- A leg for a toy space station: it should look like a fin with an engine, and be posed by hand.
- It plugs into a springy socket made for a ball 4.4 mm across. The socket's jaws are 3.9 mm apart and end 1.2 mm beyond the ball's centre.
- Datum: the ball's centre. The floor is 21.6 mm below it at the lowest socket, and the leg must not touch while the station turns.
- It may reach 60 mm outward.
- The socket's friction holds about 2 N mm.
- When the leg meets the end of its range, some 0.5 N more at the tip levers the ball out. The leg must survive this many times.
- 400,000 a year.

The neck behind the ball is the weak place. It must pass between jaws 3.9 mm apart with room to swing, so I make it 2.5 mm across. With 0.5 N at the tip, 35 mm out, the bending stress is 17.5/1.53 = 11 MPa, which ABS takes repeatedly.

The leg is a flat fin, 3.4 mm thick, with an engine pod 8.4 mm wide under its inner end. Keeping the pod near the ball keeps the weight's lever short, so friction holds the leg easily. The pod's lowest point is 18.4 mm below the ball's centre, which clears the floor with the leg level.

It is injection moulded and parted on the fin's mid-plane. The pod is hollow with a wall of about 1.3 mm and opens to one side, so the core draws straight out and the thick part doesn't sink. Windows and a pocket thin the fin. Two small tabs stand 2 mm out of the pod's open side.

The model, in build123d:

```python
"""Leg A."""

import math
from build123d import *

WALL = 1.3
DRAFT = 0.75  # degrees
BALL_D, NECK_D = 4.4, 2.5  # the balls are solid
LEG = [(4, 1.2), (5.4, 2.2), (6.8, 2.2), (6.5, -1.7), (12.8, -2.3), (14.2, 2.8), (35, 2.8), (33.5, -2.7), (18.4, -4.8), (12.2, -10), (1.8, -9.5), (4, -2)]
LEG_WINDOWS = [(15.2, 1.7), (18.7, 1.7), (18.4, -2.2), (14.3, -2.2)], [(30.6, 1.7), (33.5, 1.7), (32.6, -1.7), (29.6, -2.1)]
LEG_POCKET, LEG_T, LEG_WEB = [(19.9, 1.7), (29.4, 1.7), (28.4, -2.3), (19.6, -3.4)], 3.4, 1.4
FOOT, FOOT_W = [(-5.5, -8.8), (14, -9.7), (14.8, -12.3), (4, -18.4), (-6.2, -15)], 8.4
FOOT_TABS, FOOT_TAB_L = ([(4.5, -10.2), (5.7, -10.1), (8.2, -15), (7.1, -15.6)], [(-5.6, -10.8), (-4.5, -11), (-4.9, -14.3), (-6, -14.1)]), 2


def spot(axis, u, v, at):
    return Vector({"x": (at, u, v), "y": (u, at, v), "z": (u, v, at)}[axis])


def section(axis, outline, at, inset=0):
    """The wire of an outline of (u, v) or (u, v, corner radius) across an axis, moved inward by inset."""
    points = [Vector(p[0], p[1]) for p in outline]
    hand = math.copysign(1, sum(a.cross(b).Z for a, b in zip(points, points[1:] + points[:1])))
    corners = []
    for k, point in enumerate(points):
        come, go = (point - points[k - 1]).normalized(), (points[(k + 1) % len(points)] - point).normalized()
        left, right = (Vector(-d.Y, d.X) * hand for d in (come, go))
        tip = point + (left + right) * (inset / (1 + left.dot(right)))
        if len(outline[k]) < 3 or not outline[k][2]:
            corners.append([tip])
            continue
        turn = math.atan2(come.cross(go).Z * hand, come.dot(go))
        r = max(outline[k][2] - math.copysign(1, turn) * inset, 0.2)
        run = r * math.tan(abs(turn) / 2)
        corners.append([tip - come * run, tip + (go - come).normalized() * (r / math.cos(turn / 2) - r), tip + go * run])
    corners = [[spot(axis, p.X, p.Y, at) for p in corner] for corner in corners]
    edges = []
    for corner, following in zip(corners, corners[1:] + corners[:1]):
        edges += [Edge.make_three_point_arc(*corner)] if len(corner) == 3 else []
        edges.append(Edge.make_line(corner[-1], following[0]))
    return Wire(edges)


def far_edges(solid, axis, end):
    return [e for e in solid.edges() if all(abs(tuple(e @ t)["xyz".index(axis)] - end) < 1e-4 for t in (0, 0.5, 1))]


def drafted(axis, outline, start, end, draft=DRAFT, inset=0, edge=0):
    """An outline extruded along an axis. It narrows by the draft toward its end, whose edge may be rounded."""
    taper = abs(end - start) * math.tan(math.radians(draft))
    solid = Solid.make_loft([section(axis, outline, start, inset), section(axis, outline, end, inset + taper)], ruled=True)
    return solid.fillet(edge, far_edges(solid, axis, end)) if edge > 0 else solid


def both_ways(axis, outline, middle, reach, draft=DRAFT):
    """The same to both sides of a parting plane."""
    taper = reach * math.tan(math.radians(draft))
    return Solid.make_loft([section(axis, outline, middle + k * reach, abs(k) * taper) for k in (-1, 0, 1)], ruled=True)


def rod(axis, centre, d, start, end, draft=DRAFT, lead_in=0):
    """A round pin, boss or hole along an axis, which narrows toward its end."""
    plane, length = Plane(spot(axis, *centre, start), z_dir=spot(axis, 0, 0, end - start)), abs(end - start)
    solid = Solid.make_cone(d / 2, d / 2 - length * math.tan(math.radians(draft)), length, plane) if draft else Solid.make_cylinder(d / 2, length, plane)
    return solid.chamfer(lead_in, None, far_edges(solid, axis, end)) if lead_in else solid


def cut(*tools):
    add(list(tools), mode=Mode.SUBTRACT)


def leg_hollows(hand):
    pod = drafted("y", FOOT, hand * (WALL - FOOT_W / 2), hand * FOOT_W / 2, -0.5, WALL + 0.05)
    pocket = drafted("y", LEG_POCKET, hand * LEG_T / 2, hand * (LEG_WEB - LEG_T / 2))
    return [pod, pocket] + [drafted("y", window, -hand * LEG_T / 2, hand * LEG_T / 2, -0.5) for window in LEG_WINDOWS]


hand = 1

with BuildPart() as fin:
    Sphere(BALL_D / 2, rotation=(90, 0, 0))
    add(rod("x", (0, 0), NECK_D, 0, LEG[0][0] + 1.2, 0))
    add(both_ways("y", LEG, 0, LEG_T / 2))
    add(both_ways("y", FOOT, 0, FOOT_W / 2))
    cut(*leg_hollows(hand))
    add([drafted("y", tab, hand * (0.7 - FOOT_W / 2), hand * (FOOT_W / 2 + FOOT_TAB_L), 0.5) for tab in FOOT_TABS])

result = fin.part
```
